- Job: last wheel of a robot's shoulder and elbow drives; turns the output shaft to and fro.
- Measured from the shaft's 88 mm collar, towards the arm: the seat is 80.08 mm across and runs from 0 to 24. Key 8 x 7 x 20, sunk 4, centred at 11.
- A bearing 100 mm across follows at 24. Its housing boss, up to 138 mm across, begins at 27.
- Other bosses of the case begin at 42. From one of them, 108.5 mm from the shaft's axis, the end of a 20 mm stop pin stands out to 41.
- Pinion: module 2, 17 teeth, 20°, axis 132 mm away, from 13 to 40.5.
- Beside it, from 0 to 13, a smaller wheel turns; its edge comes within 70.5 mm of the shaft's axis.
- 445 N m rated, 700 N m peak. Mesh play 0.03 mm.
- Tooth flanks can't be ground in our shop.
- Yearly need: 2,000. Oil lubrication.

An axis distance of 132 mm asks for 115 teeth, 234 mm over the tips, with 700 / 0.115 = 6.1 kN on them at peak. The face is 26 mm wide.

The bearing's boss stands inside the plane of the teeth. The wheel is therefore a dish: a 7 mm web near the collar side, 6 mm clear of the boss, with the rim reaching over it. The hub, 116 mm across, points the other way and clears the smaller wheel by 12.5 mm.

Turning that dish from solid would waste most of the bar, and 2,000 a year pay for a forging die. The dish keeps its forged taper. Six holes of 25 mm take out another 0.16 kg.

The forging is tempered, hobbed and hardened only at the teeth, so it stays round without flank grinding; the bore is ground last. At 80.00 mm it shrinks on with 0.08 mm and holds about 1,400 N m at a friction of 0.12, with a key behind it.

The part in FreeCAD (millimetres):

```python
"""Output gear wheel, about z: the shaft's collar is at z = 59, and the arm lies towards -z."""

import math
import FreeCAD as App
import Part
from FreeCAD import Vector

Z = Vector(0, 0, 1)
LEAD_IN = 0.5
THINNING = 0.015


def polar(radius, angle, z=0):
    return Vector(radius * math.cos(math.radians(angle)), radius * math.sin(math.radians(angle)), z)


def bolt_circle(radius, count, z=0):
    return [polar(radius, 360 * k / count, z) for k in range(count)]


def turn(points):
    """Revolves a turned section about z."""
    corners = [Vector(r, 0, z) for r, z in points]
    section = Part.Face(Part.makePolygon(corners + corners[:1]))
    return section.revolve(Vector(0, 0, 0), Z, 360)


def half_tooth(module, teeth, radius, thinner):
    """Half the angle of a 20 degree involute tooth at a radius."""
    pressure = math.radians(20)
    here = math.acos(min(1, module * teeth / 2 * math.cos(pressure) / radius))
    return math.degrees((math.pi * module / 2 - thinner) / (module * teeth) + math.tan(pressure) - pressure - math.tan(here) + here)


def cut_teeth(blank, module, teeth, start, end):
    """Cuts the gaps of a spur gear into its blank; one tooth points along +x."""
    root, tip = module * (teeth / 2 - 1.25), module * (teeth + 2) / 2 + 0.05
    a, b = [[polar(r, s * (180 / teeth - half_tooth(module, teeth, r, THINNING)), start)
             for r in (root, 0.6 * root + 0.4 * tip, tip)] for s in (1, -1)]
    edges = [
        Part.Arc(*a).toShape(),
        Part.Arc(a[2], Vector(tip + 0.1, 0, start), b[2]).toShape(),
        Part.Arc(*b[::-1]).toShape(),
        Part.LineSegment(b[0], a[0]).toShape(),
    ]
    gap = Part.Face(Part.Wire(edges)).extrude(Z * (end - start))
    return blank.cut([gap.rotated(Vector(0, 0, 0), Z, 360 * (k + 0.5) / teeth) for k in range(teeth)])


# DIN 6885 A
KEY_WIDTH, KEY_HEIGHT, KEY_SUNK = 8, 7, 4

PLANE_A = (19, 45)
PLANE_B = (46, 59)
MODULE, TEETH = 2, 115
OUTPUT_TIP = MODULE * (TEETH + 2)
OUTPUT_BORE, OUTPUT_HUB, OUTPUT_WEB = 80, 116, 38
OUTPUT_DISH = [(104, PLANE_A[0]), (101, OUTPUT_WEB)]  # as forged
OUTPUT_BLANK = [
    (OUTPUT_TIP / 2 - LEAD_IN, PLANE_A[0]),
    (OUTPUT_TIP / 2, PLANE_A[0] + LEAD_IN),
    (OUTPUT_TIP / 2, PLANE_A[1] - LEAD_IN),
    (OUTPUT_TIP / 2 - LEAD_IN, PLANE_A[1]),
    (OUTPUT_HUB / 2, PLANE_A[1]),
    (OUTPUT_HUB / 2, PLANE_B[1] - LEAD_IN),
    (OUTPUT_HUB / 2 - LEAD_IN, PLANE_B[1]),
    (OUTPUT_BORE / 2 + LEAD_IN, PLANE_B[1]),
    (OUTPUT_BORE / 2, PLANE_B[1] - LEAD_IN),
    (OUTPUT_BORE / 2, OUTPUT_WEB),
    *OUTPUT_DISH[::-1],
]

# the seam of the turned faces lies in a tooth gap and in the keyway
wheel = turn(OUTPUT_BLANK).rotated(Vector(0, 0, 0), Z, 180 / TEETH)

holes = [Part.makeCylinder(25 / 2, PLANE_A[1] - OUTPUT_WEB, p) for p in bolt_circle(82, 6, OUTPUT_WEB)]
wheel = wheel.cut(holes)

reach = OUTPUT_BORE / 2 + KEY_HEIGHT - KEY_SUNK + 0.2
keyway = Part.makeBox(reach, KEY_WIDTH, 2000, Vector(0, -KEY_WIDTH / 2, -1000))
wheel = wheel.cut(keyway)

wheel = cut_teeth(wheel, MODULE, TEETH, *PLANE_A)

result = wheel
Part.show(result)
```
